A camera drone carries its 245 g battery strapped to a flat top plate, and this part lies between the two so that the pack neither slides nor chafes. Measured from a datum on the plate's centreline, with y aft, the plate is at least 34 mm wide from y −64 to −3, 42 mm at y 6 and 28 mm at y 46; screw heads 5.7 mm across and 1.65 mm high stand at (±14.2, −37) and (±15, 20), a camera mount begins forward of y −64, and the battery socket begins aft of y 56. The pack presses with up to 20 N in a full-power climb, outdoors at up to 40 °C, and 2,000 are needed a year.

The pad has to grip, and it has to hold the pack above the screw heads. Rubber sheet 3 mm thick does both: it leaves 1.35 mm over heads of 1.65 mm. The part is flat and has one thickness, so a steel-rule die cuts outline and windows in one stroke.

The outline follows the plate just inside its edge, from y −59.5 to 50.5, but tapers at both ends and steps in round the four screw heads. That clears the camera mount and the socket.

Six windows take out about a third of the area to save mass. What remains is about 2,090 mm², so 20 N presses with only 0.0096 MPa and the rubber hardly sinks. The narrowest web is 2.9 mm, beside the front screw heads. Corners are rounded 1.5 mm outside and 1.2 mm in the windows, so that a tear has no sharp corner to start from.

The model, in build123d:

```python
"""Battery pad."""

from build123d import *

PAD_T = 3
PAD_HALF = [(6.3, -59.5), (16.2, -48.4), (16.2, -43), (10.4, -39.8), (10.4, -34.2), (16.3, -30.6), (16.4, -3.3), (20.6, 7.2), (19, 15.5), (11.3, 17.4),
            (11.3, 22.6), (14.5, 25), (12.9, 40.6), (1, 50.5)]
PAD_SHIELD = [(0, -54), (7.5, -45.8), (7.5, -30.3), (0, -22.5), (-7.5, -30.3), (-7.5, -45.8)]
PAD_CHEVRON = [(0, 5.4), (9, -1.7), (9, 10.4), (0, 18.4), (-9, 10.4), (-9, -1.7)]
PAD_WING = [(2, -17), (12, -27), (12, -13), (2, -3.5)]
PAD_SLOT = [(2.1, 22.3), (7, 18.8), (7, 37.8), (2.1, 42)]
PAD_WINDOWS = [PAD_SHIELD, PAD_CHEVRON, *([(side * x, y) for x, y in window] for window in (PAD_WING, PAD_SLOT) for side in (1, -1))]
PAD_R, PAD_WINDOW_R = 1.5, 1.2


def both_sides(half):
    return [*half, *((-x, y) for x, y in reversed(half))]


def outline(points, radius=0):
    with BuildSketch() as sketch:
        Polygon(*points, align=None)
        if radius:
            fillet(sketch.vertices(), radius)
    return sketch.sketch


with BuildPart() as pad:
    with BuildSketch():
        add(outline(both_sides(PAD_HALF), PAD_R))
        for window in PAD_WINDOWS:
            add(outline(window, PAD_WINDOW_R), mode=Mode.SUBTRACT)
    extrude(amount=PAD_T)

result = pad.part
```
